Insulating body of a four-pole, 630 A switch deck; 6,000 a year. x from pole A's middle, y from the deck's middle, depth from its back.

- Poles: x = 0, 65, 130, 195.
- Copper contacts, 6 mm thick, backs at depth 35, leave above and below, 40 wide; some of the lower ones bend backward from y = −83. Inside y = ±62 they reach 29.5 to either side. Each has two M6 bolts, 7 beside the pole's middle at y = ±70, pulled with 510 N each by a cable.
- Contact carrier: 221 × 40, depth 21 to 55, sliding 20 each way from x = 97.5. At each pole it carries copper bridges, together 18 wide, from y = −36 to 36, depth 28.6 to 47.4.
- Each break: three 1 mm arc plates at 2.5 pitch, y = 24 to 47, feet at depth 26.3. Gas leaves backward.
- Back shell to depth 25; 3 mm lid and covers at 58.
- M5 rods: x = −36.5 and 238.5, y = ±52.
- 5 mm pegs from the front: x = −37, 231 and 239, y = ±77.
- Tapping screws 4.2 × 16: the lid's at x = −26, 32.5, 97.5, 162.5 and 221, y = ±76; the front cover's and the back shell's at x = −36.5 and 238.5, y = ±32.
- Phase barriers slide in between poles.

Contacts reach 110 °C; impulse 8 kV.

Arcs, 110 °C copper and 8 kV decide the material: BMC, which does not melt and insulates well. It is compression moulded, and 6,000 a year repay the mould.

Each pole has a chamber 60 mm wide. At 65 mm pitch that leaves partitions of 5 mm. One channel crosses all four and is open at the back. It runs from x = −34 to 229, so the carrier keeps about 0.8 mm at the ends of its travel.

The contacts lie on ledges at depth 35. Sixteen M6 inserts are moulded in there, because the bolts must be tightened well beyond the cable's 510 N, too hard for threads in brittle BMC. A waist of 8.5 mm in their 10 mm body locks them against pulling out.

Blocks 6 mm high hold the arc plates in slots 1.2 mm wide. Beyond each stack a 24 × 5 mm vent passes the gas to the back. The mouths for the contacts have 3° draft, since the mould's halves shut against each other there; most other walls have 0.6°. Pairs of ribs between the poles form the barriers' slots.

The model, in build123d:

```python
"""Deck base."""

from math import radians, sin, tan
from build123d import *

DRAFT = 0.6
SHUT_OFF = 3  # draft of a window that breaks a moulded wall
PLAY = 0.2  # a side, on moulded and laser-cut faces
SLIP = 0.3  # the same between long mouldings
LEAD = 0.5
EDGE = 0.3
PITCH = 65
POLES = [k * PITCH for k in range(4)]
PARTITIONS = [x + PITCH / 2 for x in POLES[:-1]]
DECK_LEFT, DECK_RIGHT, DECK_HALF = -43, 245, 84
SHELL_HALF, SHELL_DEPTH, WALL = 63, 25, 3.5
BASE_DEPTH, LID = 58, 3
NOTCH_X, NOTCH_Y, NOTCH_DEPTH = (-32, -24), 74, 37  # the stepped notch in each corner of a deck
LID_SEAT = BASE_DEPTH - LID
LID_LEFT, LID_RIGHT, LID_HALF = -32, 227, 81
ROOM_HALF_WIDTH, ROOM_HALF = 30, 56  # pole chambers
VENT = (24, 5)
VENT_Y = 52.7
SEAT_CORING, SEAT_CORING_Y, END_CORING, END_CORING_AT = (36, 3.5), 79.2, (4, 32), (231.5, 44)
DECK_PILOT = 3.6
PILOT_DEPTH = 14.5
ROD_X = (-36.5, 238.5)
ROD_Y = 52
ROD_HOLE = 6
RODS = [(x, s * ROD_Y) for x in ROD_X for s in (1, -1)]
END_SCREW_Y = 32
LID_SCREW_Y = 76
END_SCREWS = [(x, s * END_SCREW_Y) for x in ROD_X for s in (1, -1)]
LID_SCREWS = [(x, s * LID_SCREW_Y) for x in PARTITIONS for s in (1, -1)]
CORNER_SCREW_X = 26
CORNER_SCREWS = [(x, s * LID_SCREW_Y) for x in (-CORNER_SCREW_X, POLES[-1] + CORNER_SCREW_X) for s in (1, -1)]
SUPPORT_WIDTH = 20
SUPPORT_X = (DECK_LEFT, DECK_RIGHT - SUPPORT_WIDTH)
PEG, PEG_INSET, PEG_Y, PEG_HOLE_DEPTH = 5, 6, 77, 10  # pegs of supports and end caps
PEG_X = [*[x + PEG_INSET for x in SUPPORT_X], DECK_RIGHT - PEG_INSET]
RIB_FOOT, RIB_TOP, RIB_CREST, RIB_SLOT, RIB_NECK, RIB_LIP = 15.5, 12, DECK_HALF + 7.5, 4.5, 1.5, 2
COVER_ROOT = 0.8
CONTACT_PLANE = 38
BAR_WIDTH = 40
BAR = 6
BLADE_TIP = 24
BLADE_KNEE = 62
SHOULDER = 74
CONTACT_BOLT_Y, CONTACT_BOLT_PITCH = 70, 14  # two M6 bolts hold each fixed contact, beyond the blade's throat
INSERT, INSERT_WAIST = (10, 8), (8.5, 2)  # diameters and lengths
LEDGE = CONTACT_PLANE - BAR / 2
MOUTH = BAR_WIDTH / 2 + 1.4
BEND_RELIEF = 1
STROKE = 30
CARRIER_END = 13
CARRIER_HALF = 20
ARC_PLATE, ARC_PLATE_X, ARC_PLATE_Y = 1, (-2.5, 0, 2.5), (BLADE_TIP, 47)
ARC_FOOT = 26.3
ARC_BLOCK = (-5.5, 5.5, 37, 49.5)
ARC_BLOCK_HEIGHT = 6
OVERTRAVEL = 5
CHANNEL_REACH = CARRIER_END + STROKE / 2 + OVERTRAVEL + 1


def outline(corners, plane=Plane.XY):
    """A sketch through corners (x, y), or (x, y, radius) where they are rounded."""
    if sum(a[0] * b[1] - b[0] * a[1] for a, b in zip(corners, corners[1:] + corners[:1])) < 0:
        corners = corners[::-1]
    turns = []
    for before, corner, after in zip(corners[-1:] + corners, corners, corners[1:] + corners[:1]):
        point, radius = Vector(corner[:2]), sum(corner[2:])
        back, on = (Vector(before[:2]) - point).normalized(), (Vector(after[:2]) - point).normalized()
        half = radians(back.get_angle(on)) / 2
        crown = point + (back + on).normalized() * (radius / sin(half) - radius) if radius else point
        turns.append([point + back * radius / tan(half), crown, point + on * radius / tan(half)] if radius else [point])
    edges = []
    for turn, following in zip(turns, turns[1:] + turns[:1]):
        if len(turn) > 1:
            edges.append(Edge.make_three_point_arc(*turn))
        if (following[0] - turn[-1]).length > 1e-6:
            edges.append(Edge.make_line(turn[-1], following[0]))
    with BuildSketch(plane) as sketch:
        add(Face(Wire(edges)))
    return sketch.sketch


def oblong(x0, x1, y0, y1, radius=0):
    return [(x0, y0, radius), (x1, y0, radius), (x1, y1, radius), (x0, y1, radius)]


def centred(width, height, radius=0, at=(0, 0)):
    return oblong(at[0] - width / 2, at[0] + width / 2, at[1] - height / 2, at[1] + height / 2, radius)


def flipped(corners, sx=1, sy=-1):
    return [(sx * c[0], sy * c[1], *c[2:]) for c in reversed(corners)]


def row(xs, y=0):
    return [(x, y) for x in xs]


def pad(corners, start, end, spots=((0, 0),), twin=False, draft=DRAFT, mode=Mode.ADD):
    """A moulded block that narrows from start to end; twin repeats it below the middle."""
    block = extrude(outline(corners), amount=abs(end - start), taper=draft, mode=Mode.PRIVATE)
    if end < start:
        block = block.mirror(Plane.XY)
    with Locations(*[(x, y, start) for x, y in spots]):
        add([block, block.mirror(Plane.XZ)] if twin else block, mode=mode)


def pocket(corners, start, end, spots=((0, 0),), twin=False, draft=DRAFT):
    pad(corners, start, end, spots, twin, draft, Mode.SUBTRACT)


def boss(diameter, start, end, spots=((0, 0),), plane=Plane.XY, draft=0, mode=Mode.ADD):
    """Round bodies along the plane's normal, which narrow from start to end by the draft."""
    length = abs(end - start)
    places = [plane.location * Pos(x, y, (start + end) / 2) * Rot(180 * (end < start), 0, 0) for x, y in spots]
    with Locations(*places):
        if draft:
            Cone(diameter / 2, diameter / 2 - length * tan(radians(draft)), length, mode=mode)
        else:
            Cylinder(diameter / 2, length, mode=mode)


def bore(diameter, start, end, spots=((0, 0),), plane=Plane.XY, draft=0):
    boss(diameter, start, end, spots, plane, draft, Mode.SUBTRACT)


def at_level(shapes, level):
    return shapes.filter_by_position(Axis.Z, level - 0.01, level + 0.01)


def turned(profile, mode=Mode.ADD):
    """A body of revolution about Z through (radius, z)."""
    revolve(outline(profile, Plane.XZ), Axis.Z, mode=mode)


def deck_plan(left, right, half, corner, feature=()):
    """An oblong whose long sides have a feature between each two poles; this is given by its right half."""
    both_halves = [*flipped(feature, -1, 1), *feature]
    edge = [(left, half, corner), *[(x + c[0], *c[1:]) for x in PARTITIONS for c in both_halves], (right, half, corner)]
    return edge + flipped(edge)


BARRIER_RIB = [(RIB_SLOT / 2, DECK_HALF, COVER_ROOT), (RIB_SLOT / 2, RIB_CREST - RIB_LIP, COVER_ROOT), (RIB_NECK / 2, RIB_CREST - RIB_LIP), (RIB_NECK / 2, RIB_CREST),
               (RIB_TOP / 2, RIB_CREST, 1.2), (RIB_FOOT / 2, DECK_HALF, COVER_ROOT)]
BASE_PLAN = deck_plan(DECK_LEFT, DECK_RIGHT, DECK_HALF, 3, BARRIER_RIB)
CONTACT_BOLTS = [(x + s * CONTACT_BOLT_PITCH / 2, y) for y in (CONTACT_BOLT_Y, -CONTACT_BOLT_Y) for x in POLES for s in (1, -1)]


def lid_plan(inset=0):
    """A tab at each end covers the carrier's channel."""
    left, right, half, tab, reach = LID_LEFT + inset, LID_RIGHT - inset, LID_HALF - inset, CARRIER_HALF + WALL + 1 - inset, CHANNEL_REACH + WALL - inset
    edge = [(-reach, tab, 1.5), (left, tab, 1.5), (left, half, 3), (right, half, 3), (right, tab, 1.5), (POLES[-1] + reach, tab, 1.5)]
    return edge + flipped(edge)


def insert_body():
    """A waisted insert below Z = 0; its knurl is left off"""
    (outside, length), (waist, width) = INSERT, INSERT_WAIST
    with BuildPart() as part:
        boss(outside, -length, 0)
        chamfer(at_level(part.edges(), -length), LEAD)
        turned(oblong(waist / 2, outside, -(length + width) / 2, -(length - width) / 2), Mode.SUBTRACT)
    return part.part


floor, channel = SHELL_DEPTH + WALL, CARRIER_HALF + 1.5 * SLIP
reach, insert = CHANNEL_REACH, insert_body()
shoulder = [(ROOM_HALF_WIDTH, ROOM_HALF - WALL), (ROOM_HALF_WIDTH, BLADE_KNEE + SLIP, 3), (MOUTH - WALL, SHOULDER + WALL)]
beside, above = DECK_LEFT - WALL, DECK_HALF + WALL
notch = [(beside, SHELL_HALF), (NOTCH_X[0], SHELL_HALF, 1), (NOTCH_X[0], NOTCH_Y, 1), (NOTCH_X[1], NOTCH_Y, 1), (NOTCH_X[1], above), (beside, above)]
with BuildPart() as part:
    pad(BASE_PLAN, BASE_DEPTH, SHELL_DEPTH)
    pocket(notch, SHELL_DEPTH, NOTCH_DEPTH, twin=True)
    pocket(flipped(notch, -1, 1), SHELL_DEPTH, NOTCH_DEPTH, row(POLES[-1:]), twin=True)
    # Rebate for the lid, pole chambers and the carrier's channel
    pocket(lid_plan(), BASE_DEPTH, LID_SEAT)
    pocket(centred(2 * ROOM_HALF_WIDTH, 2 * ROOM_HALF, 1.2), LID_SEAT, floor, row(POLES))
    pocket(oblong(-reach, POLES[-1] + reach, -channel, channel, 1), BASE_DEPTH, SHELL_DEPTH)
    # Seats of the fixed contacts, relieved at the mouth for the bend, each with two moulded-in inserts
    pocket(shoulder + flipped(shoulder, -1, 1), LID_SEAT, LEDGE, row(POLES), twin=True)
    pocket(oblong(-MOUTH, MOUTH, SHOULDER - WALL, above), BASE_DEPTH, LEDGE, row(POLES), twin=True, draft=SHUT_OFF)
    pocket(oblong(-MOUTH, MOUTH, LID_HALF - 2, above), BASE_DEPTH, LEDGE - BEND_RELIEF, row(POLES), twin=True, draft=SHUT_OFF)
    with Locations(*[(x, y, LEDGE) for x, y in CONTACT_BOLTS]):
        add(insert, mode=Mode.SUBTRACT)
    # Slotted blocks for the arc plates, whose gaps open to a vent behind each stack; coring
    pad(oblong(*ARC_BLOCK, 1), floor, floor + ARC_BLOCK_HEIGHT, row(POLES), twin=True)
    slot = oblong(-(ARC_PLATE + PLAY) / 2, (ARC_PLATE + PLAY) / 2, ARC_PLATE_Y[0] - PLAY, ARC_PLATE_Y[1] + PLAY)
    pocket(slot, floor + ARC_BLOCK_HEIGHT, ARC_FOOT, row(x + dx for x in POLES for dx in ARC_PLATE_X), twin=True)
    pocket(centred(*VENT, 2, (0, VENT_Y)), floor, SHELL_DEPTH, row(POLES), twin=True)
    pocket(centred(*SEAT_CORING, 1.5, (0, SEAT_CORING_Y)), SHELL_DEPTH, LEDGE - 5, row(POLES), twin=True)
    pocket(centred(*END_CORING, 1.5, END_CORING_AT), BASE_DEPTH, NOTCH_DEPTH + WALL, twin=True)
    bore(ROD_HOLE + PLAY, BASE_DEPTH, SHELL_DEPTH, RODS, draft=DRAFT)
    bore(DECK_PILOT, LID_SEAT, LID_SEAT - PILOT_DEPTH, LID_SCREWS + CORNER_SCREWS, draft=DRAFT)
    bore(DECK_PILOT, BASE_DEPTH, BASE_DEPTH - PILOT_DEPTH, END_SCREWS, draft=DRAFT)
    bore(DECK_PILOT, SHELL_DEPTH, SHELL_DEPTH + PILOT_DEPTH, END_SCREWS, draft=DRAFT)
    # A hole and a slot for the pegs of each support or end cap
    bore(PEG, BASE_DEPTH, BASE_DEPTH - PEG_HOLE_DEPTH, row(PEG_X, PEG_Y), draft=DRAFT)
    bore(PEG + 2 * EDGE, BASE_DEPTH, BASE_DEPTH - 1, row(PEG_X, PEG_Y), draft=30)
    pocket(centred(PEG, PEG + 1, 1.5), BASE_DEPTH, BASE_DEPTH - PEG_HOLE_DEPTH, row(PEG_X, -PEG_Y))

result = part.part
```
